- First gear of a servo's train, on the motor's shaft; it turns either way at up to 15,000 rpm and passes 0.0043 N m at stall.
- Heights are from the motor's front face. The shaft is 1.5 h6 and ends at 2.6; a fixed boss round it ends at 1.0.
- Mating wheel: 35 teeth, module 0.3, 20°, profile shift -0.35, face from 1.5 to 2.5, centre distance 6.75 mm. Ratio 3.5 to 1.
- The motor is fitted with this gear already on, through a 4.02 mm hole.
- Greased, in a closed case; no room for a screw or key.
- 50,000 a year.

A ratio of 3.5 against 35 teeth leaves ten. I shift the profile out by 0.35 modules, which thickens the roots and balances the wheel's shift, so the centres stay at 6.75. The tips come to 3.81 and pass the 4.02 hole.

The load is light: 0.0043 / 0.0015 = 2.9 N at the pitch circle. The fit is the harder question. Only 0.49 of rim lies between root and bore, and it must grip by friction alone. The bore is reamed to 1.48, which is up to 0.02 tight on the shaft. At the tight end that stretches the bore by more than 1%, so it yields a little there. Phosphor bronze takes this and, unlike brass, does not season-crack under lasting tension.

Length is 1.4, from 1.2 to the shaft's end at 2.6: it covers the wheel's face and leaves 0.2 above the boss. The blank is turned and drilled from bar, reamed, then hobbed on its bore so the teeth run true to it. A 0.1 chamfer leads the shaft in.

CAD program (FreeCAD, mm):

```python
"""Motor pinion. z = 0 is its outer end, level with the shaft's end at 2.6 from the motor's face; z runs towards the motor, so the chamfered end faces it."""

import math
import FreeCAD as App
import Part
from FreeCAD import Vector

BREAK = 0.1
STAGES = [(0.3, 10, 35), (0.3, 10, 40), (0.3, 10, 40), (0.4, 10, 32)]
PRESSURE_ANGLE, SHIFT, ROOT_FILLET = 20, 0.35, 0.3  # in modules: pinions are shifted out, wheels in
PINION_THINNING = 0.01
MOTOR_PINION_L, MOTOR_PINION_BORE = 1.4, 1.48  # reamed H7 and pressed on the motor's h6 shaft, in bronze that does not crack under it
NEAR = 0.004


def tip_d(module, teeth, shift):
    return module * (teeth + 2 + 2 * shift)


def root_d(module, teeth, shift):
    return tip_d(module, teeth, shift) - 4.5 * module


def gear_plan(module, teeth, shift, thinning):
    """An involute spur gear with rounded roots, and a tooth on +x."""
    angle = math.radians(PRESSURE_ANGLE)
    pitch_r, tip_r, root_r = module * teeth / 2, tip_d(module, teeth, shift) / 2, root_d(module, teeth, shift) / 2
    base_r, round_r = pitch_r * math.cos(angle), ROOT_FILLET * module
    thick = module * (math.pi / 2 + 2 * shift * math.tan(angle)) - thinning
    round_turn = math.asin(round_r / (root_r + round_r))
    foot_r = (root_r + round_r) * math.cos(round_turn)

    def flank(r, side, beyond=0):
        roll = math.acos(min(1, base_r / r))
        half = thick / (2 * pitch_r) + math.tan(angle) - angle - math.tan(roll) + roll + beyond
        return Vector(r * math.cos(half), side * r * math.sin(half), 0)

    def tooth_side(side):
        """One side of the tooth, from its root to its tip."""
        root, foot = flank(root_r, side, round_turn), flank(foot_r, side)
        centre = flank(root_r + round_r, side, round_turn)
        middle = centre + ((root - centre) + (foot - centre)).normalize() * round_r
        base, half_way, tip = [flank(r, side) for r in (base_r, (base_r + tip_r) / 2, tip_r)]
        return [Part.Arc(root, middle, foot).toShape(),
                Part.LineSegment(foot, base).toShape(),
                Part.Arc(base, half_way, tip).toShape()]

    pitch = 2 * math.pi / teeth
    next_root = App.Rotation(Vector(0, 0, 1), 360 / teeth).multVec(flank(root_r, -1, round_turn))
    tip_land = Part.Arc(flank(tip_r, -1), Vector(tip_r, 0, 0), flank(tip_r, 1)).toShape()
    root_land = Part.Arc(flank(root_r, 1, round_turn),
                         Vector(root_r * math.cos(pitch / 2), root_r * math.sin(pitch / 2), 0),
                         next_root).toShape()
    tooth = tooth_side(-1) + [tip_land] + tooth_side(1)[::-1] + [root_land]
    edges = [edge.rotated(Vector(0, 0, 0), Vector(0, 0, 1), 360 * k / teeth) for k in range(teeth) for edge in tooth]
    return Part.Face(Part.Wire(edges))


def rims(part, radius, *heights):
    """The round edges of one radius at these heights."""
    return [e for e in part.Edges if isinstance(e.Curve, Part.Circle)
            and abs(e.Curve.Radius - radius) < NEAR and any(abs(e.Curve.Center.z - z) < NEAR for z in heights)]


module, teeth, _ = STAGES[0]
pinion = gear_plan(module, teeth, SHIFT, PINION_THINNING).extrude(Vector(0, 0, MOTOR_PINION_L))
pinion = pinion.cut(Part.makeCylinder(MOTOR_PINION_BORE / 2, MOTOR_PINION_L))
pinion = pinion.makeChamfer(BREAK, rims(pinion, MOTOR_PINION_BORE / 2, MOTOR_PINION_L))

result = pinion
Part.show(result)
```
